Sets the sag of a rubber track and passes the idler's thrust to a recoil spring. 1,000 a year.

Positions are measured rearward from the rear face of the idler fork's end plate, which is 20 mm thick.
- The screw is fixed in that plate. The idler's rim passes 4 mm in front of it, so nothing may stand out there.
- A round adjusting nut, M20 and 20 mm thick, pushes on a sliding seat plate 222 mm back. It must be able to move 40 mm toward the fork along the screw.
- Behind the seat plate the screw slides in a guide with a 21 mm bore, from 230 to 378 mm.
- The seat plate and guide must not turn with the nut.
- An M6 set screw in the nut locks it, and must not spoil the thread.
- Thrust: up to 14.4 kN. Mud and water.

Thrust along a plain M20 thread is a light duty: 14.4 kN on a core of about 223 mm² is 65 MPa. Bright S355 bar is enough, and it can be welded into the fork's plate. Left bare, it would rust in mud and water and seize the nut, so the fork is zinc-plated with the screw welded in.

The screw is 360 mm long. Started 4 mm inside the plate's front face, it leaves room there for the weld and ends 344 mm behind the plate, with 114 mm in the guide to keep it straight.

The last 195 mm are threaded, beginning 149 mm behind the plate. With the nut backed off by 40 mm, its front face is at 162 mm, still on full thread.

A flat is milled along the whole threaded length, 8 mm from the axis. The set screw bears on it, so the thread stays whole, and a D-shaped hole in the seat plate can slide along it without turning. Both ends are chamfered.

CAD program (CadQuery, mm):

```python
"""Tension screw, along z from its front end. The rear face of the fork's end plate, the brief's datum, is at z = 16."""

import cadquery as cq

PIN_THREAD = 20
SCREW_L = 360
SCREW_THREAD_L = 195
SCREW_FLAT = 8

# profile of points (radius, z)
TENSION_SCREW = [(0, 0), (PIN_THREAD / 2 - 1, 0), (PIN_THREAD / 2, 1), (PIN_THREAD / 2, SCREW_L - 2), (PIN_THREAD / 2 - 2, SCREW_L), (0, SCREW_L)]

screw = cq.Workplane("XZ").polyline(TENSION_SCREW).close().revolve(360, (0, 0), (0, 1))

flat = (
    cq.Workplane("XY")
    .box(PIN_THREAD - SCREW_FLAT, 2 * PIN_THREAD, SCREW_THREAD_L, centered=False)
    .translate((SCREW_FLAT, -PIN_THREAD, SCREW_L - SCREW_THREAD_L))
)

result = screw.cut(flat)
```
